- Two of these hang under a grapple's bottom plate and carry the hinge pins of a folding cutter blade.
- Datum: the hinge axis, 43 mm below the plate's underside.
- Pin: 25 mm; it or the blade turns a half turn, by hand, a few times a day.
- Plate: its front edge is only 16 mm ahead of the axis at the nearest place. To the rear, the block of the blade's lock plunger stands 41 mm behind the axis at the left knuckle, and an opening in the plate begins 45 mm behind it at the right one.
- Along the axis: 32 mm between two blade ears on the left. The inner ear is 40 mm in radius round the axis, and ahead of it rises to 1 mm under the plate. On the right, a stack of 40 mm disc springs presses on one face with 1.8 kN.
- Below: the folded blade lies 42 mm under the axis.
- Load: cutting thrust bypasses the hinge. A cut tree standing on the blade brings about 8 kN to one knuckle.
- Mud and grit; must take grease. 300 a year.

The load is small: 8,000 / (25 × 30) = 11 MPa on the pin. Plain S355 is enough, without a bush, provided it is greased. The knuckle is plasma cut from 30 mm plate, which leaves 1 mm on each side between the ears.

The outline is a 24 mm radius round the axis, running up to a flat foot. That radius gives the 40 mm springs a full seat, leaves over 11 mm of wall, and stays 18 mm clear of the folded blade.

The foot is 48 mm long and set back, 12 mm ahead of the axis and 36 mm behind. So it keeps nearly 4 mm inside the plate's front edge, where a weld bead can lie. At the rear it ends 5 mm short of the plunger's block, so it is welded on before the block.

One side of the left knuckle has no room for a bead along its front 12 mm, ahead of the axis. There the inner ear runs 1 mm from it and 2 to 3 mm under the plate, where a 4 mm fillet is still 3 mm deep, so the blade would jam. Leave that side unwelded. A 4 mm fillet on the other three sides, 108 mm in all, takes the pull at 8,000 / (2.8 × 108) = 26 MPa; the load's offset brings that to about 85 MPa, which S355 bears.

The hole is 25.2 mm, bored through both knuckles in line after welding. An M8 × 1 nipple hole enters at 45° from below.

CAD program (build123d, mm):

```python
"""Hinge knuckle, lying on one face: z runs along the hinge axis, x to the rear and y up to the plate."""

import math
from collections import namedtuple
from build123d import *

Z = Vector(0, 0, 1)


def polar(r, angle, centre=(0, 0)):
    return centre[0] + r * math.cos(math.radians(angle)), centre[1] + r * math.sin(math.radians(angle))


def heading(a, b):
    return math.degrees(math.atan2(b[1] - a[1], b[0] - a[0]))


GREASE_D, GREASE_PITCH = 8, 1  # DIN 71412 nipple
TOP_T, BOTTOM_T, FRAME_GAP = 12, 15, 182
FLOOR_Z = -TOP_T - FRAME_GAP
UNDER_Z = FLOOR_Z - BOTTOM_T
HINGE_Z = -252
BLADE_SHAFT_D = 25
HINGE_BORE = 25.2
KNUCKLE_W = 30
KNUCKLE_R = 24


def belt(circles):
    """The outline of a belt round circles (x, y, radius), listed counter-clockwise."""
    ways = [heading(a, b) - math.degrees(math.acos((a[2] - b[2]) / math.dist(a[:2], b[:2]))) for a, b in zip(circles, circles[1:] + circles[:1])]
    with BuildSketch() as sketch:
        with BuildLine():
            for a, b, before, way in zip(circles, circles[1:] + circles[:1], ways[-1:] + ways, ways):
                if a[2]:
                    CenterArc(a[:2], a[2], before, (way - before) % 360)
                Line(polar(a[2], way, a), polar(b[2], way, b))
        make_face()
    return sketch.sketch


def half_section(points):
    """Half the section of a turned piece through (radius, z); a third number chamfers that corner."""
    corners = []
    for before, point, after in zip(points[-1:] + points, points, points[1:] + points[:1]):
        corner = Vector(point[:2])
        corners += [corner + (Vector(p[:2]) - corner).normalized() * point[2] for p in (before, after)] if point[2:] else [corner]
    with BuildSketch(Plane.XZ) as sketch:
        with BuildLine():
            Polyline(*corners, close=True)
        make_face()
    return sketch.sketch


def holes(places, d):
    with Locations(*places):
        Hole(d / 2)


Drilling = namedtuple("Drilling", "at along d depth tap pitch tap_depth", defaults=(0, 0, 0))


def drill(*drillings):
    """Holes that end in the drill's point, with their threads at the major diameter."""
    cuts = []
    for hole in drillings:
        r, tapped = hole.d / 2, min(hole.tap_depth, hole.depth)
        mouth = [(hole.tap / 2, 0), (hole.tap / 2, tapped), (r, tapped)] if hole.tap else [(r, 0)]
        cut = revolve(half_section([(0, 0), *mouth, (r, hole.depth), (0, hole.depth + 0.6 * r)]), Axis.Z, mode=Mode.PRIVATE)
        cuts.append(Plane(hole.at, z_dir=hole.along) * cut)
    add(cuts, mode=Mode.SUBTRACT)


def grease_hole(radius, angle, z, wall, centre=(0, 0)):
    return Drilling((*polar(radius, angle, centre), z), -Vector(polar(1, angle)), GREASE_D - GREASE_PITCH, wall + 5, GREASE_D, GREASE_PITCH, wall + 3 if wall < 11 else 8)


HINGE_KNUCKLE_HOLES = [grease_hole(KNUCKLE_R, -45, KNUCKLE_W / 2, KNUCKLE_R - BLADE_SHAFT_D / 2)]

top = UNDER_Z - HINGE_Z
with BuildPart() as part:
    extrude(belt([(0, 0, KNUCKLE_R), (36, top, 0), (-12, top, 0)]), KNUCKLE_W, dir=Z)
    holes([(0, 0)], HINGE_BORE)
    drill(*HINGE_KNUCKLE_HOLES)

result = part.part
```
